A generator's 660 mm cooling fan turns at about 2,000 rpm in a 690 mm opening in a flat steel shroud, and needs a guard on its suction side. Measured from the fan's axis and the shroud's face, the blades stand out 37 mm. A spacer of 60 mm diameter drives the fan through the guard. It rocks with the engine and needs at least 15 mm of room all round. Fan and spacer are already in place when the guard is fitted from the sides. The shroud has M6 nuts at 382 mm to each side, at heights of -300, 0 and 300 mm. The guard may stand out 90 mm and reach 405 mm sideways. Apart from the spacer's gap, no opening may exceed 12 mm. About 4 m³ of air a second must pass. Each of the 1,000 sets a year takes one guard.

The spacer is in the way of a one-piece guard, so it is split on the fan's axis. Both halves are the same piece, one turned half round, which makes 2,000 a year of one part.

Each half is a tray of 2 mm DC01, 70 mm deep, which leaves 31 mm between blades and face. Its 30 mm flange takes three M6 bolts. Half of a 96 mm hole gives the spacer 18 mm all round.

The slots are 11 mm wide, under the 12 mm allowed. There are 134 of 72 mm in the face and 58 of 38 mm in the rims. So many like slots suit a turret punch with two tools; the brake then folds the tray, and powder coat protects it.

Two halves give 0.26 m² of opening, so the air passes at about 15 m/s. That is fast, and its effect on cooling must be tested.

The part in CadQuery (millimetres):

```python
"""Fan guard."""

import cadquery as cq

T, R = 2, 2  # sheet and inside bend radius
SET = T + R
GUARD_DEPTH, GUARD_HALF = 70, 365
GUARD_HUB, GUARD_SLOT, GUARD_COLUMNS, GUARD_ROWS = 96, (72, 11), (3, 80, 128), (45, 15.5)
GUARD_BAND_X, GUARD_BAND, GUARD_SIDE_ROWS, GUARD_RIM_SLOT = 295, (8, 31), (8, 31, 225), 38  # the outer column lies level with the hub, the side's slots above and below it
CLEARANCE = {3: 3.4, 4: 4.5, 5: 5.5, 6: 6.6, 8: 9, 10: 11, 12: 13.5}


def row_of(count, pitch, middle=0):
    return [middle + pitch * (k - (count - 1) / 2) for k in range(count)]


half, face, width = GUARD_HALF, -GUARD_DEPTH, GUARD_SLOT[1]
slots = [(x, z) for x in row_of(*GUARD_COLUMNS) for z in row_of(*GUARD_ROWS) if x > 100 or abs(z) > 65] + [(GUARD_BAND_X, z) for z in row_of(*GUARD_BAND)]

# Front, side and bolting flange
p = (
    cq.Workplane("XY", origin=(0, 0, SET - half))
    .moveTo(1, face)
    .lineTo(half - SET, face)
    .tangentArcPoint((SET, SET))
    .lineTo(half, -SET)
    .tangentArcPoint((R, R))
    .lineTo(half + 30, -T)
    .lineTo(half + 30, 0)
    .lineTo(half + R, 0)
    .tangentArcPoint((-SET, -SET))
    .lineTo(half - T, face + SET)
    .tangentArcPoint((-R, -R))
    .lineTo(1, face + T)
    .close()
    .extrude(2 * (half - SET))
)

# Front with the top and bottom rims
rims = (
    cq.Workplane("YZ", origin=(1, 0, 0))
    .moveTo(-1, half)
    .lineTo(face + SET, half)
    .tangentArcPoint((-SET, -SET))
    .lineTo(face, SET - half)
    .tangentArcPoint((SET, -SET))
    .lineTo(-1, -half)
    .lineTo(-1, T - half)
    .lineTo(face + SET, T - half)
    .tangentArcPoint((-R, R))
    .lineTo(face + T, half - SET)
    .tangentArcPoint((R, R))
    .lineTo(-1, half - T)
    .close()
    .extrude(half - 5 - 1)
)
p = p.union(rims)

# Hub opening and holes for the M6 bolts
p = p.cut(cq.Workplane("XZ", origin=(0, face + T + 1, 0)).circle(GUARD_HUB / 2).extrude(T + 2))
p = p.cut(
    cq.Workplane("XZ", origin=(0, 1, 0))
    .pushPoints([(half + 17, z) for z in row_of(3, 300)])
    .circle(CLEARANCE[6] / 2)
    .extrude(T + 2)
)

# Slots in the side
p = p.cut(
    cq.Workplane("YZ", origin=(half - T - 1, 0, 0))
    .pushPoints([(face / 2 - 1, end * z) for end in (-1, 1) for z in row_of(*GUARD_SIDE_ROWS)])
    .rect(GUARD_RIM_SLOT, width)
    .extrude(T + 2)
)

# Slots in the top and bottom rims
for level in (-half, half - T):
    p = p.cut(
        cq.Workplane("XY", origin=(0, 0, level - 1))
        .pushPoints([(x, face / 2 + 2) for x in row_of(21, GUARD_ROWS[1], half / 2)])
        .rect(width, GUARD_RIM_SLOT)
        .extrude(T + 2)
    )

# Slots in the front
p = p.cut(
    cq.Workplane("XZ", origin=(0, face + T + 1, 0))
    .pushPoints(slots)
    .rect(*GUARD_SLOT)
    .extrude(T + 2)
)

result = p
```
